- Needed: 4,000 a year, four to a robot hand, made without moulds.
- Job: the segment next to the palm. A push rod swings it from -11 to 49 degrees about the knuckle, and it carries the rest of the finger.
- Positions from the knuckle's axis, x toward the second joint, y toward the palm side:
  - (0, 0): turns on a fixed sleeve, 4.95 mm across, with 4.3 mm between flange and washer.
  - (33, 0): holds a bush shank of the same size.
  - (-3.0, -17.2): a ball stud with an M3 shank 6 mm long, and a jam nut behind.
  - (36.2, 8.9): holds a link pin's bush shank, 2.95 mm across and 4.3 mm long.
- At 0 degrees, the edge of the fixed palm plate stands at x = -6, from y = 5 to 9.
- The rod pushes the ball with up to 20 N.
- Dry indoor use.

Four holes in one plane call for a flat plate, laser-cut from 4 mm extruded acrylic. Sheet varies in thickness, and over 4.3 mm it would jam on the bushes, so each sheet is gauged and taken only from 3.85 to 4.15 mm. The plate then has 0.15 to 0.45 mm of end play in the 4.3 mm on its bushes. One jig reams the bush holes to 5 and 3 mm and taps the M3 hole; the jam nut then shares the stud's pull.

The round at the knuckle has a radius of 6.5 mm. The palm plate's nearest corner is 7.8 mm from the axis, so the phalanx passes it by 1.3 mm at any angle.

A leg runs down to the ball stud. The rod bends it most at the knuckle: 20 N × 17.5 mm = 350 N mm, on a section 13 mm deep less the 5 mm hole. That is 3.3 MPa, low for acrylic.

Hollows on both edges narrow the plate to 10 mm between the joints. Round the link pin 2.5 mm of acrylic remains, and 3 mm round the stud.

The model, in CadQuery:

```python
"""Finger first phalanx."""

import math
import cadquery as cq

PLATE = 4
M3 = 3
PIVOT_BORE, PIN_BORE = 5, 3  # reamed
LUG_R = 4  # of the acrylic round a link pin


def polar(radius, angle):
    return cq.Vector(radius * math.cos(math.radians(angle)), radius * math.sin(math.radians(angle)))


def bearing(way):
    """The angle of a direction in the XY plane."""
    return math.degrees(math.atan2(way.y, way.x))


# The phalanx has its pivot at the origin, x toward the tip and y toward the palm side.
FIRST = 33
BALL = polar(17.5, -100)  # on the first phalanx
LUG = polar(9.5, 70)  # the short link's pin on the first phalanx, from the second pivot


def belt(*rounds):
    """A closed wire that runs anticlockwise round circles (centre, radius) and along their tangents; a negative radius is a hollow."""
    rounds = [(cq.Vector(centre), radius) for centre, radius in rounds]
    runs = []
    for (a, ra), (b, rb) in zip(rounds, rounds[1:] + rounds[:1]):
        outward = bearing(b - a) - math.degrees(math.acos((ra - rb) / (b - a).Length))
        runs.append((a + polar(ra, outward), b + polar(rb, outward)))
    start = runs[0][0]
    shape = cq.Workplane("XY").moveTo(start.x, start.y)
    for (_, end), (onward, _) in zip(runs, runs[1:] + runs[:1]):
        shape = shape.lineTo(end.x, end.y).tangentArcPoint(onward, relative=False)
    return shape.close()


j2 = cq.Vector(FIRST, 0)
phalanx = (
    belt(((0, 0), 6.5), (BALL, 4.5), ((15, -17), -12), (j2, 6.5), (j2 + LUG, LUG_R), ((15, 30), -25))
    .extrude(PLATE)
    .faces(">Z")
    .workplane(origin=(0, 0, PLATE))
    .pushPoints([(0, 0), j2])
    .hole(PIVOT_BORE)
    .pushPoints([BALL])
    .hole(M3)  # tap
    .pushPoints([j2 + LUG])
    .hole(PIN_BORE)
)

result = phalanx
```
